The wheeled base of a cable winder has two long side members, joined by four cross members. This is the side member. Positions are along its length, from its middle.

- Cross members, 55 mm square, butt against its inner face at −395, −223.5, 11.5 and 395 mm, flush above and below.
- Wheel pads, 70 mm square, sit under it at ±387.5 mm.
- A 3 mm cover closes each end; the length over both covers is 845 mm.
- Worst load, with a full reel at peak pull: 3,300 N down at 11.5 mm and 900 N up at −223.5 mm, carried at the wheel pads.
- Dusty indoor shops.
- 400 a year.

Two covers of 3 mm leave 839 mm for the beam. I take 55 x 55 x 3 mm square tube in S235, sawn square at both ends. Its height matches the cross members, so their top and bottom faces line up for welding, and a closed section also resists the twist that they bring in.

The right-hand pad carries about 1,510 N. Over the 376 mm to the loaded cross member that makes 570 N m. The tube's section modulus is about 9,500 mm³ beside the vent, so the stress is 60 MPa, a quarter of the yield.

With covers welded on, the tube is closed, and hot air would blow through the last of the weld. A 4 mm hole in the underside at mid-length lets it out. It lies between the wheel pads, so nothing covers it.

The part in OpenSCAD (millimetres):

```openscad
// Base beam.

$fn = 96;

TUBE = 55;
TUBE_WALL = 3;
TUBE_R = 4;
CAP_T = 3;
VENT_D = 4;  // lets the air out of each tube while it is welded
BASE_L = 845;
BASE_BEAM_L = BASE_L - 2 * CAP_T;
length = BASE_BEAM_L;

module rounded_square(size, r) {
    offset(r = r)
        square(size - 2 * r, center = true);
}

module tube(length) {
    difference() {
        rotate([90, 0, 90])
            linear_extrude(height = length, center = true)
                difference() {
                    rounded_square(TUBE, TUBE_R);
                    rounded_square(TUBE - 2 * TUBE_WALL, TUBE_R - TUBE_WALL);
                }
        translate([0, 0, -TUBE])
            cylinder(h = TUBE, d = VENT_D);
    }
}

tube(length);
```
